The carriage joins two rail blocks and a ball nut to the table that bears a picker's mast. Heights are from the channel's underside, widths from its middle, lengths from the carriage's middle; mm.

- Rail blocks: tops at 34, centred at ±42, each with four M5 threads, 7 deep, in a 32 × 32 square.
- Ball nut: axis at 50, body 28 diameter and 32 long behind its flange, four M5 screws at ±16.45 across and ±9.5 in height. The 16 mm screw runs on through.
- Table: underside at 86, M6 screws at ±46 along and ±56 across.
- A fixed cover strip, 88 wide, lies between 80 and 81.5 and must pass through.
- Channel walls 132 apart, up to 52.
- Buffers 720 apart; travel 600.
- Thrust 700 N, peak 2,100 N; mast about 20 kg. 40 a year.

A fixed cover passes between nut and table, so the carriage has to reach round it. I make it a U: a body from 34 to 68 high, and two wings, 18 wide, that rise to 86 on either side of the strip with 3 mm to spare. Travel and buffers leave 120 mm of length.

It is milled from 6061-T6 plate in three set-ups, because the nut's bore has to lie true to the face on the rail blocks. The bore is 28.02 and 33 deep, then 20 for the screw. Only 2 mm of metal is left beneath it, which is enough since the flange's screws take the thrust.

The eight block screws are M5 × 35. Their seats all lie at 63, so each enters its block by 6 of the 7 mm. The outer four are sunk deep into the wings, which keeps the table's seat flat. The M6 threads are 18 deep. At 130 wide it clears the walls by 1 mm.

The part in build123d (millimetres):

```python
"""Slide carriage."""

import math
from types import SimpleNamespace as Sizes
from build123d import *

CLEAR = {3: 3.4, 4: 4.5, 5: 5.5, 6: 6.6, 8: 9, 10: 11}
COUNTERBORE = {3: 6.5, 4: 8, 5: 9.5, 6: 11}
BUFFERS = {"Long": 25, "Medium": 19, "Short": 13}
END_DOWEL = (4, 16, 10)
RAIL_20 = Sizes(name="Slide", w=20, h=15.5, rows=(0,), pitch=60, screw=5, sink=8.5, screw_l=12, tapped=6, block=(69, 42, 28), holes=(32, 32), thread=5, deep=7)
RAIL_WIDE = Sizes(name="Wide", w=42, h=9.5, rows=(-11.5, 11.5), pitch=40, screw=4, sink=4.5, screw_l=10, tapped=7.1, block=(55, 60, 16), holes=(20, 45), thread=4, deep=5)
RAIL_LONG = Sizes(**vars(RAIL_WIDE) | dict(block=(74, 60, 16), holes=(35, 45)))  # the same rail with its long block, for the lift's overhung load
NUT_16 = Sizes(screw=16, d=28, long=42, flange=(48, 38, 10), pcd=38, thread=5, head=(12, 28, 12), tail=(10, 26, 8), head_name="3001", tail_name="6000", end=10, proud=2)
NUT_12 = Sizes(screw=12, d=24, long=36, flange=(40, 30, 8), pcd=32, thread=4, head=(8, 22, 7), tail=(8, 22, 7), head_name="608", tail_name="608", end=8, proud=0)
NARROW = dict(w=88, wall=3, floor=9, side=56, rails=(0,), axis=41, body=58, roof=71, wings=(30, 40), top=78, cover=28, wing_screw=5, block_y=34, cover_y=12, sensor_y=36, buffer_y=33, groove=(4, 1.5), block_screw=35)
SLIDE = Sizes(name="Slide", w=140, wall=4, floor=6, side=52, rails=(-42, 42), rail=RAIL_20, axis=50, body=68, roof=80, wings=(47, 65), top=86, cover=44, wing_screw=6, block_y=55, cover_y=12, sensor_y=15, buffer_y=34,
              groove=None, block_screw=35, nut=NUT_16, buffers=("Long", "Short"), idle=12, drive=20, carriage=120, block_x=0, wing_x=46, stroke=600, at=221, first_hole=22)
LIFT = Sizes(name="Lift", **NARROW, rail=RAIL_LONG, nut=NUT_16, buffers=("Medium", "Medium"), idle=24, drive=20, carriage=60, block_x=7.5, wing_x=20, stroke=500, at=252, first_hole=40)
REACH = Sizes(name="Reach", **NARROW, rail=RAIL_WIDE, nut=NUT_12, buffers=("Medium", "Short"), idle=10, drive=10, carriage=36, block_x=0, wing_x=0, stroke=280, at=17, first_hole=24)
SENSOR_LEAD_IN, SENSOR_ROOM = 12, 23  # a limit sensor switches about 5 before the buffer is met; room for its lead
for m in (SLIDE, LIFT, REACH):
    m.long = m.idle + sum(BUFFERS[b] for b in m.buffers) + m.carriage + m.stroke + m.drive
    m.x = m.idle + BUFFERS[m.buffers[0]] + m.carriage / 2 + m.at  # the carriage's middle
    m.block_at = m.x + m.block_x
    m.inner, m.deck = m.w / 2 - m.wall, m.floor + m.rail.block[2]
    m.rail_holes = tuple(range(m.first_hole, m.long - m.drive - 5, m.rail.pitch))
    m.rail_screws = [(x, y + v) for x in m.rail_holes for y in m.rails for v in m.rail.rows]
    m.datum = m.rails[0] + m.rail.w / 2
    m.dowels = [(x, END_DOWEL[2]) for x in (m.idle / 2, m.long - m.drive / 2)]
    m.sensors = (m.block_at - m.at - m.rail.block[0] / 2 + SENSOR_LEAD_IN, min(m.block_at - m.at + m.stroke + m.rail.block[0] / 2 - SENSOR_LEAD_IN, m.long - m.drive - SENSOR_ROOM))
    m.wing_y = sum(m.wings) / 2
    m.wing_holes = [(x, y) for x in sorted({-m.wing_x, m.wing_x}) for y in (-m.wing_y, m.wing_y)]
    m.block_holes = [(m.block_x + a * m.rail.holes[0] / 2, y + b * m.rail.holes[1] / 2) for y in m.rails for a in (-1, 1) for b in (-1, 1)]
X, Y, Z = Vector(1, 0, 0), Vector(0, 1, 0), Vector(0, 0, 1)
CUT, BELOW = Mode.SUBTRACT, (Align.CENTER, Align.CENTER, Align.MAX)


def frame(origin=(0, 0, 0), z=Z, x=None):
    return Location(Plane(Vector(origin), x_dir=x, z_dir=z))


def both(*values):
    return [s * v for v in values for s in (-1, 1)]


def rods(d, long, ends, out=Z, mode=Mode.ADD):
    """Cylinders that end at these points and lie behind them."""
    with Locations(*[frame(p, out) for p in ends]):
        Cylinder(d / 2, long, align=BELOW, mode=mode)


def holes(d, deep, mouths, out=Z):
    rods(d, deep, mouths, out, CUT)


def bored_holes(thread, deep, sink, mouths, out=Z):
    holes(CLEAR[thread], deep, mouths, out)
    holes(COUNTERBORE[thread], sink, mouths, out)


def outline(corners):
    """A face through corners (u, v); a third number rounds the corner, or chamfers it if it is negative."""
    edges, ends = [], []
    for k, (u, v, *size) in enumerate(corners):
        at = Vector(u, v)
        a, b = ((Vector(*corners[i % len(corners)][:2]) - at).normalized() for i in (k - 1, k + 1))
        half, size = math.radians(a.get_angle(b)) / 2, size[0] if size else 0
        back = size / math.tan(half) if size > 0 else -size
        ends.append((at + a * back, at + b * back))
        if size > 0:
            edges.append(Edge.make_three_point_arc(ends[-1][0], at + (a + b).normalized() * (size / math.sin(half) - size), ends[-1][1]))
        elif size:
            edges.append(Edge.make_line(*ends[-1]))
    edges += [Edge.make_line(p[1], q[0]) for p, q in zip(ends, ends[1:] + ends[:1]) if (p[1] - q[0]).length > 1e-6]
    return Face(Wire.combine(edges)[0])


def prism(corners, axis, span, mode=Mode.ADD):
    """Extrudes an outline along X (corners are y, z), Y (x, z) or Z (x, y)."""
    plane = Plane.YZ if axis == X else Plane.XZ if axis == Y else Plane.XY
    extrude(Pos(axis * min(span)) * (plane * outline(corners)), amount=max(span) - min(span), dir=axis, mode=mode)


def nut_screws(m, x):
    return [(x, u * m.nut.pcd / 2 * math.cos(math.pi / 6), m.axis + v * m.nut.pcd / 4) for u in (-1, 1) for v in (-1, 1)]


def nut_seat(m):
    return m.nut.long - m.nut.flange[2] + 1


def block_seat(m):
    return m.deck + m.block_screw - m.rail.deep + 1


m = SLIDE

(near, far), half = m.wings, m.carriage / 2
with BuildPart() as part:
    side = [(far, m.deck), (far, m.top), (near, m.top), (near, m.body)]
    prism(side + [(-y, z) for y, z in side[::-1]], X, both(half))
    holes(m.nut.d + 0.02, nut_seat(m), [(-half, 0, m.axis)], -X)
    holes(m.nut.screw + 4, m.carriage, [(-half, 0, m.axis)], -X)
    holes(m.nut.thread, 3 * m.nut.thread, nut_screws(m, -half), -X)
    bored_holes(m.rail.thread, m.top - m.deck, m.top - block_seat(m), [(*p, m.top) for p in m.block_holes])
    holes(m.wing_screw, 3 * m.wing_screw, [(*p, m.top) for p in m.wing_holes])

result = part.part
```
